A beetle-sized robot sends pictures to a phone at 2.44 GHz and needs an antenna that solders upright into a 0.15 mm hole in its radio board, which is 0.25 mm thick. Measured from that hole at the board's underside, the antenna may rise 12 mm and reach 6 mm to the rear, but the camera's arm and the battery wires begin 2 mm to the right. The board has a matching network, each antenna is trimmed on the finished robot, a drop of glue may be added, and we build ten a year.

A quarter wave at 2.44 GHz is 31 mm, and there are only 12 mm of height, so most of the length has to be wound up. The antenna is one piece of 0.1 mm copper wire, bent to shape, which goes through the 0.15 mm hole with room for solder.

A 1 mm stem lifts it off the board. Three turns of 0.85 mm radius then take up 16 mm of wire and reach about 1.75 mm to the right, short of the arm. Their pitch is 0.2 mm, so 0.1 mm of air separates the turns; a drop of glue inside the coil keeps it that way.

The wire then runs 1.8 mm to the rear and turns up into a 5 mm whip, whose free end is easy to trim. The tip is 7.2 mm up and 4.1 mm behind the hole. The two bends outside the coil have a 0.4 mm radius. In total there are about 25 mm of wire, and the matching network makes up the rest.

CAD program (build123d, mm):

```python
"""Antenna. A stem, three turns about an upright axis, a run to the rear, and the whip."""

import math
from build123d import *

antenna_d = 0.1
antenna_stem = 1.0
antenna_r = 0.85
antenna_pitch = 0.2
antenna_turns = 3
antenna_reach, antenna_whip, antenna_bend_r, antenna_rise = 1.8, 5.0, 0.4, 72   # the whip is trimmed to 2.44 GHz on the finished robot
antenna_lead = 0.2

climb = math.atan2(antenna_pitch, 2 * math.pi * antenna_r)
with BuildPart() as p:
    with BuildLine() as path:
        stem = Line((0, 0, 0), (0, 0, antenna_stem))
        knee = TangentArc(stem @ 1, stem @ 1 + Vector(1 - math.sin(climb), 0, math.cos(climb)) * antenna_bend_r, tangent=stem % 1)
        lead = Line(knee @ 1, knee @ 1 + (knee % 1) * antenna_lead)
        with BuildLine(mode=Mode.PRIVATE) as turns:
            Helix(antenna_pitch, antenna_turns * antenna_pitch, antenna_r)
        coil = turns.line.edge().moved(Location(lead @ 1 + Vector(0, antenna_r, 0), (0, 0, -90)))
        add(coil)
        run = Line(coil @ 1, coil @ 1 + (lead % 1) * antenna_reach)
        chord = (run % 1).rotate(Axis.Y, -antenna_rise / 2) * (2 * antenna_bend_r * math.sin(math.radians(antenna_rise / 2)))
        elbow = TangentArc(run @ 1, run @ 1 + chord, tangent=run % 1)
        Line(elbow @ 1, elbow @ 1 + (elbow % 1) * antenna_whip)
    with BuildSketch():
        Circle(antenna_d / 2)
    sweep(path=path.wire())

result = p.part
```
